- Right landing skid of a 51.5 kg drone: both legs and the runner.
- Datum: ground under the drone's middle; x forward, y left, z up.
- Leg sockets, separate castings that are screwed up under the frame, bore 22.25 mm, both at y = -145, each with an M4 cross bolt along y:
  - front: bolt at x = 212, z = 444; the leg leaves downward, 11° forward
  - rear: bolt at x = -229, z = 361; downward, 15° rearward
- Clamped fittings, one M4 bolt each, roughly fore and aft through the leg: lamp at (347, -170, 215), cross tube at (-301, -165, 200).
- Foot pads with 4 mm soles grip the runner at x = ±296, y = -198.
- A spreader in the middle throws granules sideways at z = 51 to 61; leave x = ±140 open there.
- Survive 3 g on two feet: 758 N each.
- 2,000 a year.

The sockets take a 22 mm round, and the fittings and pads clamp on to it, so the whole skid can be one bent tube with no joint between leg and runner. The tops of the legs point 26° apart, so each socket is pushed on to its leg first, and both are then screwed to the frame.

The runner lies with its centre at z = 15, on the 4 mm soles. Between the pads it arches up to z = 85. The tube's underside is then at 74 mm, 13 mm above the highest granules.

The front leg runs forward to a knee near x = 400, which is 104 mm ahead of the front pad. A load of 758 N bends it with 79 N m. A 1.5 mm wall has a section modulus of 464 mm³, so the stress is 170 MPa, below the yield of about 240 MPa for 6061-T6. The knee is itself a bend, and its outer wall thins to about 1.2 mm. With that wall all round, the section modulus would be 387 mm³ and the stress 204 MPa, still below the yield.

Every bend has a 45 mm radius, about twice the diameter, so one set of bending tools serves. Such a bend stretches the outside of the tube by 11 / 45 = 24%, and 6061-T6 breaks at about 10%. The tube is therefore bent over a mandrel in the softer T4 temper, and then aged to T6 for the yield reckoned with above. T4 too breaks at about 22%, so the bender must also push the tube into the bend, which takes some of the stretch off its outside. Trial bends must come out free of cracks before the first batch is made. The four 4.3 mm cross holes are drilled in a jig after bending, because their angles depend on the finished shape. Then the tube is anodised.

The part in build123d (millimetres):

```python
"""Right skid."""

import math
from collections import namedtuple
from build123d import *

FRAME_CENTRE, FRAME_SLOPE = (-15, 0, 470), 11
BEAM_H = 60
SIDE_Y = 145
BEAM_TOP = BEAM_H / 2
SKID_D, SKID_WALL, SKID_BEND_R, SOLE = 22, 1.5, 45, 4
FOOT_Y = 198
ARCH_X = 142
ARCH_Y = 188
ARCH_Z = 85
ARCH_FOOT_X = 252
HEEL_X, TOE_X, KNEE = -396, 370, (404, 181, 135)
LEG_U = 218
SLEEVE_DROP = 9
SLEEVE_FLOOR = 16
LEG_RAKE, SLEEVE_LENGTH = {1: 0, -1: 26}, {1: 68, -1: 58}  # front, rear
CROSSBAR_Z = 200
LAMP_Z = 215
X, Y, Z = Vector(1, 0, 0), Vector(0, 1, 0), Vector(0, 0, 1)
FRAME = Pos(FRAME_CENTRE) * Rot(0, -FRAME_SLOPE, 0)
SIDES = (-1, 1)
Bore = namedtuple("Bore", "at along d depth kind", defaults=["plain"])  # kind: plain, tap, ream, or blind (it ends in the drill's point)


def cos(angle):
    return math.cos(math.radians(angle))


def tan(angle):
    return math.tan(math.radians(angle))


def point(frame, *xyz):
    return (frame * Pos(*xyz)).position


def way(frame, direction):
    return point(frame, direction) - frame.position


def facing(origin, z_dir, x_dir=None):
    return Plane(origin=origin, x_dir=x_dir, z_dir=z_dir).location


def outline(points, r=0, inset=0, z=0):
    """A closed sketch through points (x, y) or (x, y, corner radius), drawn inward by inset."""
    if sum(a[0] * b[1] - a[1] * b[0] for a, b in zip(points, points[1:] + points[:1])) < 0:
        points = points[::-1]
    spots, turns = [Vector(p[0], p[1], z) for p in points], []
    for k, spot in enumerate(spots):
        a, b = (spot - spots[k - 1]).normalized(), (spots[(k + 1) % len(spots)] - spot).normalized()
        angle = math.atan2(a.cross(b).Z, a.dot(b))
        corner = spot + Z.cross(a + b) * (inset / (1 + a.dot(b)))
        radius = points[k][2] if len(points[k]) > 2 else r
        if radius:
            radius = max(radius - inset * math.copysign(1, angle), 0.3)
            reach = radius * math.tan(abs(angle) / 2)
            turns.append((corner - a * reach, corner + (b - a).normalized() * radius * (1 / math.cos(angle / 2) - 1), corner + b * reach))
        else:
            turns.append((corner,))
    edges = []
    for turn, following in zip(turns, turns[1:] + turns[:1]):
        if len(turn) == 3:
            edges.append(Edge.make_three_point_arc(*turn))
        if (following[0] - turn[-1]).length > 1e-5:
            edges.append(Edge.make_line(turn[-1], following[0]))
    return Wire(edges)


def turned(profile, on=Plane.XY):
    """A closed profile of (radius, z), revolved."""
    return on * Solid.revolve(Face(Plane.XZ * outline(profile)), 360, Axis.Z)


def cut(*solids):
    add(list(solids), mode=Mode.SUBTRACT)


def drilled(blank, bores):
    with BuildPart() as piece:
        add(blank)
        for bore in bores:
            r, tip = bore.d / 2, bore.d / 2 / tan(59) * (bore.kind == "blind")
            cut(turned([(0, 0), (r, 0), (r, bore.depth), (0, bore.depth + tip)], Plane(bore.at, z_dir=bore.along)))
    return piece.part


def socket_frame(end, side):
    """The flange of a leg socket; x points to the frame's end."""
    return FRAME * Pos(end * LEG_U, side * SIDE_Y, -BEAM_TOP) * Rot(0, 0, 90 - 90 * end)


def sleeve_in_socket(end):
    return Pos(0, 0, -SLEEVE_DROP) * Rot(0, -LEG_RAKE[end], 0)


def skid_corners(side):
    """The skid's centre line, from its rear end to its front end."""
    ends = {end: [point(socket_frame(end, side) * sleeve_in_socket(end), 0, 0, -drop) for drop in (SLEEVE_FLOOR, SLEEVE_LENGTH[end] + 18)] for end in SIDES}
    foot = SOLE + SKID_D / 2
    low = [(HEEL_X, FOOT_Y, foot), (-ARCH_FOOT_X, FOOT_Y, foot), (-ARCH_X, ARCH_Y, ARCH_Z), (ARCH_X, ARCH_Y, ARCH_Z), (ARCH_FOOT_X, FOOT_Y, foot), (TOE_X, FOOT_Y, foot), KNEE]
    return ends[-1] + [Vector(x, side * y, z) for x, y, z in low] + ends[1][::-1]


def on_leg(end, side, z):
    """A place on a leg: z runs up the leg, x points inward."""
    line = skid_corners(side)
    top, low = (line[-2], line[-3]) if end > 0 else (line[1], line[2])
    up = (top - low).normalized()
    return facing(low + up * ((z - low.Z) / up.Z), up, Y * -side + up * (side * up.Y))


def skid_path(side):
    """Straights and bends of the centre line: (start, end) or (start, middle, end)."""
    line, path = skid_corners(side), []
    last = line[0]
    for before, corner, after in zip(line, line[1:], line[2:]):
        a, b = (corner - before).normalized(), (after - corner).normalized()
        half = a.get_angle(b) / 2
        start, end = corner - a * SKID_BEND_R * tan(half), corner + b * SKID_BEND_R * tan(half)
        path += [(last, start), (start, corner + (b - a).normalized() * SKID_BEND_R * (1 / cos(half) - 1), end)]
        last = end
    return path + [(last, line[-1])]


def leg_bolt_frame(end, side):
    return socket_frame(end, side) * sleeve_in_socket(end) * Pos(0, 0, -SLEEVE_FLOOR - 14)


def skid_holes(side):
    bolts = [frame(end, side) for frame in (leg_bolt_frame, tee_frame) for end in SIDES]
    return [Bore(point(at, 0, -SKID_D / 2 - 1, 0), way(at, Y), 4.3, SKID_D + 2) for at in bolts]


def tee_frame(end, side):
    """x runs up the leg, z inward."""
    leg = on_leg(end, side, LAMP_Z if end > 0 else CROSSBAR_Z)
    return facing(leg.position, way(leg, X), way(leg, Z))


side = -1

edges = [Edge.make_line(*run) if len(run) == 2 else Edge.make_three_point_arc(*run) for run in skid_path(side)]
with BuildPart() as tube:
    with BuildSketch(Plane(edges[0] @ 0, z_dir=edges[0] % 0)):
        Circle(SKID_D / 2)
        Circle(SKID_D / 2 - SKID_WALL, mode=Mode.SUBTRACT)
    sweep(path=Wire(edges))

result = drilled(tube.part, skid_holes(side))
```
